This arm carries a solvent nozzle under the edge of a spinning wafer, and for washing it is tilted up 9° by hand and slid 38 mm inward. Taking radii from the wafer's axis and heights from the base plate, it rides on a rail 10 mm wide and 9 mm high that ends at radius 100, and turns on a sliding 3 mm pin, 18 mm long, at radius 76 and height 5; seated, it must not slide, and an optical sensor at radius 102.2 looks up from height 3 to confirm the seat. It lies in a cup's gap 12.6 mm wide that ends at radius 140.5, takes PGMEA at 2 bar from an M6 elbow above radius 112, and feeds a nozzle with a 5.55 × 3.5 mm spigot at radius 131, seated at height 17 by two M2 screws at radius 125.5, 6.4 apart; 400 a year.

Tilting should unlock the arm and lowering should lock it, with no separate latch. A tooth 2 mm deep hangs 0.2 mm beyond the rail's end, so the seated arm can't slide inward. At 9° the tooth is almost 2 mm above the rail and the arm is free. The same tooth, centred at radius 102.2, is the sensor's target.

The fork straddles the rail with 0.1 mm a side. Its heel is relieved by 1 mm, so that it meets the rail's top at 9° and ends the tilt there. Beyond the fork the arm narrows from 18 to 12 mm, which leaves 0.3 mm a side in the cup's gap.

Solvent runs through a 2.5 mm passage drilled from the tip to radius 112; an M3 thread at the mouth takes a plug. The blind ports leave a 1.6 mm floor in the 8 mm arm. I mill it from PEEK, which resists PGMEA, holds small threads and runs on the steel pin without grease.

CAD program (FreeCAD, mm):

```python
"""Bevel arm. Straddles its rail; the tooth drops over the rail's end and keeps the nozzle in its seat."""

import FreeCAD as App
import Part
from FreeCAD import Vector

DOWN = Vector(0, 0, -1)
LEFT = Vector(-1, 0, 0)
BACK = Vector(0, 1, 0)


def pair(half, centre=0):
    return (centre - half, centre + half)


PITCH = {2: 0.4, 3: 0.5, 4: 0.7, 5: 0.8, 6: 1}
LIQUID_PORT = 6
LEAD_IN = 0.3
BEVEL_RAIL = (22, 100)
BEVEL_RAIL_W = 10
BEVEL_RAIL_H = 9
BEVEL_PIN_R = 76
BEVEL_PIN_Z = 5
BEVEL_ARM_T, BEVEL_ARM_W, BEVEL_FORK_W, BEVEL_PORT_R, BEVEL_NOZZLE_R, BEVEL_TIP_R = 8, 12, 18, 112, 131, 140
BEVEL_PIN_D, BEVEL_TOOTH_Z, BEVEL_RELIEF_Z, BEVEL_PASSAGE_D, BEVEL_PASSAGE_Z, BEVEL_SOCKET_D = 3, 7, 10, 2.5, 12, 5.5
BEVEL_NOZZLE_H = 12
BEVEL_PLUG_L = 6
BEVEL_NOZZLE_SCREWS = [Vector(-5.5, y, BEVEL_NOZZLE_H) for y in pair(3.2)]


def block(x, y, z):
    return Part.makeBox(x[1] - x[0], y[1] - y[0], z[1] - z[0], Vector(x[0], y[0], z[0]))


def holes(d, points, way, depth):
    return [Part.makeCylinder(d / 2, depth, p, way) for p in points]


def lead_in(d, point, way):
    return Part.makeCone(d / 2 + LEAD_IN, d / 2 - LEAD_IN, 2 * LEAD_IN, point, way)


under, top, heel, tooth = BEVEL_RAIL_H, BEVEL_RAIL_H + BEVEL_ARM_T, BEVEL_PIN_R - 6, BEVEL_RAIL[1] + 0.2
fork = (heel, BEVEL_PIN_R + 8)
neck = BEVEL_PIN_R + 14
side = [*[(x, BEVEL_FORK_W / 2) for x in fork], (neck, BEVEL_ARM_W / 2), (BEVEL_TIP_R, BEVEL_ARM_W / 2)]
gap = pair(BEVEL_RAIL_W / 2 + 0.1)

corners = [Vector(x, -y, under) for x, y in side] + [Vector(x, y, under) for x, y in side[::-1]]
arm = Part.Face(Part.makePolygon(corners + corners[:1])).extrude(Vector(0, 0, BEVEL_ARM_T))
arm = arm.makeFillet(8, [e for e in arm.Edges if abs(e.CenterOfMass.x - neck) < 0.001])

arm = arm.multiFuse([
    block(fork, pair(BEVEL_FORK_W / 2), (1.5, under)),
    block((tooth, tooth + 4), pair(BEVEL_ARM_W / 2), (BEVEL_TOOTH_Z, under)),
]).removeSplitter()
arm = arm.cut(block(fork, gap, (0, under)))

relief = block((heel - 10, BEVEL_PIN_R + 4), gap, (under, BEVEL_RELIEF_Z))  # the heel meets the rail at full tilt
relief = relief.makeFillet(3.2, [e for e in relief.Edges if e.BoundBox.ZLength > 0.5])
arm = arm.cut(relief)

port = Vector(BEVEL_PORT_R, 0, top)
nozzle = Vector(BEVEL_NOZZLE_R, 0, top)
tip = Vector(BEVEL_TIP_R, 0, BEVEL_PASSAGE_Z)
screws = [p + Vector(BEVEL_NOZZLE_R, 0, top - BEVEL_NOZZLE_H) for p in BEVEL_NOZZLE_SCREWS]
cuts = [
    *holes(BEVEL_PIN_D + 0.1, [Vector(BEVEL_PIN_R, -BEVEL_FORK_W / 2, BEVEL_PIN_Z)], BACK, BEVEL_FORK_W),
    *holes(LIQUID_PORT - PITCH[LIQUID_PORT], [port, nozzle], DOWN, 6.4),
    *holes(BEVEL_SOCKET_D, [nozzle], DOWN, 3.6),
    lead_in(BEVEL_SOCKET_D, nozzle, DOWN),
    *holes(LIQUID_PORT, [port], DOWN, 4.6),
    *holes(BEVEL_PASSAGE_D, [tip], LEFT, BEVEL_TIP_R - BEVEL_PORT_R),
    *holes(3, [tip], LEFT, BEVEL_PLUG_L + 1),
    *holes(2, screws, DOWN, BEVEL_ARM_T),
]
for tool in cuts:
    arm = arm.cut(tool)

result = arm.removeSplitter()
Part.show(result)
```
